- Lets a rebuild bench hold an electric motor by standard NEMA foot holes. In service the foot hangs free.
- Datum: the shaft's axis, and the motor's mounting face for distances along it.
- Bench plane: 88.9 mm below the axis.
- Holes for 5/16 in bolts: 139.7 mm across, in pairs 76, 177.6 and 203 mm behind the face. The bench uses the first pair with either of the others.
- Motor frame: steel tube, 168 mm outside, 3 mm thick, from 28 to 238 mm behind the face. Nothing may stand into its bore, as a core is pressed in later.
- Only 4.9 mm lies between the frame's underside and the bench plane.
- Fan cover: 181 mm across, from 240 to 293 mm behind the face. It reaches 1.6 mm below the bench plane.
- Load: a motor of about 24 kg (estimate) and 24 N m of peak torque.
- Damp, dusty plant rooms; painted with the motor.
- 2,000 needed a year.

With 4.9 mm under the frame there is no room for a separate block, so one 3 mm sheet forms saddle and soles.

- **Saddle:** it follows the frame over 56° of arc and is welded on, so nothing stands into the bore. Its underside is 87 mm from the axis, so it clears the bench by 1.9 mm. Only the soles touch if the bench's top ends between the foot's rear edge, 214 mm behind the face, and the fan cover at 240 mm. On a longer top the fan cover reaches 1.6 mm too low, so 3 mm steel strips must go under both soles. They lift the cover 1.4 mm clear, and the shaft by 3 mm. The cover stays on whenever the motor runs, as it guards the fan.
- **Legs:** beyond the saddle the sheet rises to a crest, then drops at 60° to the soles. The crest leaves a stiff fold along the whole length.
- **Holes:** six of 8.7 mm, for both spacings. They are drilled after bending, so that bending errors do not shift them.
- **Strength:** one side takes 118 N of weight and 24/0.1397 = 172 N from torque. At 30.4 mm from the saddle's edge that is 8.8 N m. Spread over the 151 mm length it gives 8,800/226 = 39 MPa.

DC01 bends and welds easily and stands this stress. The outline is laser cut, with 10 mm corners.

CAD program (CadQuery, mm):

```python
"""Motor foot.

x = 0 is its front edge, 63 mm behind the motor's mounting face, and x points toward that face; z = 0 is the shaft's axis.
BASE_X and BASE_HOLES_X count from a point 105 mm in front of the face.
"""

import math
import cadquery as cq

BASE_H, BASE_HALF, BASE_T, BASE_X, BASE_L = 88.9, 80.5, 3, -168, 151
BASE_HOLE, BASE_SPAN, BASE_HOLES_X = 8.7, 139.7, [-181 - along for along in (0, 101.6, 127)]
BASE_KNEE, BASE_SLOPE, BASE_CORNER = 60, 60, 10
BASE_SADDLE, BASE_CREST_R, BASE_KNEE_R = 28, 3, 6  # half the arc that lies on the frame and the inner bend radii
MOTOR_R = 84


def tan(angle):
    return math.tan(math.radians(angle))


def outline(corners):
    """A sketch through corners (u, v) or (u, v, radius)."""
    points = [corner[:2] for corner in corners]
    sketch = cq.Sketch().polygon(points + points[:1])
    for u, v, *radius in corners:
        if radius:
            sketch = sketch.reset().vertices(cq.selectors.NearestToPointSelector((u, v, 0))).fillet(radius[0])
    return sketch.reset()


BASE_HOLES = [(x - BASE_X, side * BASE_SPAN / 2) for side in (-1, 1) for x in BASE_HOLES_X]


def base_side(under):
    """Corners of the foot's upper face (under = 0) or its lower one (under = BASE_T): saddle, crest, knee and edge."""
    r, level, knee = MOTOR_R + under, BASE_T - under - BASE_H, BASE_KNEE - under * tan(BASE_SLOPE / 2)
    keel = -r / math.cos(math.radians(BASE_SADDLE))
    crest = (level - keel + knee * tan(BASE_SLOPE)) / (tan(BASE_SADDLE) + tan(BASE_SLOPE))
    return [(0, keel, r), (crest, keel + crest * tan(BASE_SADDLE), BASE_CREST_R + BASE_T - under), (knee, level, BASE_KNEE_R + under), (BASE_HALF, level)]


upper, lower = ([*[(-y, *rest) for y, *rest in side[:0:-1]], *side] for side in (base_side(0), base_side(BASE_T)))
blank = (
    cq.Workplane("XY")
    .box(BASE_L, 2 * BASE_HALF, 2 * BASE_H)
    .edges("|Z")
    .fillet(BASE_CORNER)
    .translate((-BASE_L / 2, 0, -BASE_H))
)
foot = (
    cq.Workplane("YZ")
    .placeSketch(outline(upper + lower[::-1]))
    .extrude(-BASE_L)
    .intersect(blank)
)
holes = (
    cq.Workplane("XY", origin=(0, 0, -BASE_H))
    .pushPoints(BASE_HOLES)
    .circle(BASE_HOLE / 2)
    .extrude(BASE_T)
)

result = foot.cut(holes)
```
